- A vertical pipe beside a grinding wheel; it brings coolant down to the nozzle and sets the nozzle's height.
- It slides by hand in a clamp with a 17.5 mm bore, 30 mm long. An M8 knob screw presses on its side to hold it.
- Height adjustment needed: 175 mm, with the whole clamp on plain pipe at both ends.
- Top: a ball valve with a G3/8 female thread, 11 mm deep, bored 10 mm. Bottom: a nozzle hose with the same thread and depth.
- 25 l/min of water-based coolant at 0.4 bar.
- Always wet, with abrasive grit.
- 300 machines a year, one each.

The travel sets the length. With 175 mm of adjustment and a 30 mm clamp, the plain part must be 205 mm. The valve and the nozzle then meet the clamp at the two ends of travel and act as stops. A 10 mm G3/8 thread at each end brings the total to 225 mm.

The plain part is 17.2 mm in diameter, 0.3 mm less than the clamp's bore, so it slides freely.

The bore is 10.8 mm, slightly more than the valve's 10 mm, so the pipe isn't the narrowest place. That leaves a 3.2 mm wall, which matters in two places. The knob's screw presses directly on the pipe, and under the threads about 2 mm of metal remains.

I choose stainless 304 because the surface is always wet and rubs in the clamp, where paint would wear off. The pipe is cut from heavy-wall tube, and its ends are turned and threaded.

CAD program (build123d, mm):

```python
"""Coolant pipe."""

import math
from build123d import *

ADD = Mode.ADD
PIPE_THREAD = 16.66
PIPE_D = 17.2
PIPE_Z = (-85, 120)


def outline(points, plane=Plane.XY):
    with BuildSketch(plane) as sketch:
        Polygon(*[corner[:2] for corner in points], align=None)
        for radius in sorted({corner[2] for corner in points if corner[2:] and corner[2]}):
            rounded = [corner[:2] for corner in points if corner[2:] == (radius,)]
            fillet([vertex for vertex in sketch.vertices() if any(math.dist((vertex.X, vertex.Y), corner) < 1e-4 for corner in rounded)], radius)
    return sketch.sketch


def turned(points, mode=ADD):
    """A half section of (radius, z), revolved about z."""
    revolve(outline(points, Plane.XZ), Axis.Z, mode=mode)


def stepped(start, *steps, hole=0, ends=(0, 0), mode=ADD):
    """A shaft along z from start, in steps of (diameter, end); ends: its two chamfers."""
    levels = [start, *[end for _, end in steps]]
    skin = [(d / 2, z) for (d, end), begin in zip(steps, levels) for z in (begin, end)]
    (r0, z0), (r1, z1) = skin[0], skin[-1]
    first = [(r0 - ends[0], z0), (r0, z0 + ends[0])] if ends[0] else skin[:1]
    last = [(r1, z1 - ends[1]), (r1 - ends[1], z1)] if ends[1] else skin[-1:]
    turned([(hole / 2, z0), *first, *skin[1:-1], *last, (hole / 2, z1)], mode)


with BuildPart() as piece:
    stepped(PIPE_Z[0] - 10, (PIPE_THREAD, PIPE_Z[0]), (PIPE_D, PIPE_Z[1]), (PIPE_THREAD, PIPE_Z[1] + 10), hole=10.8)

result = piece.part
```
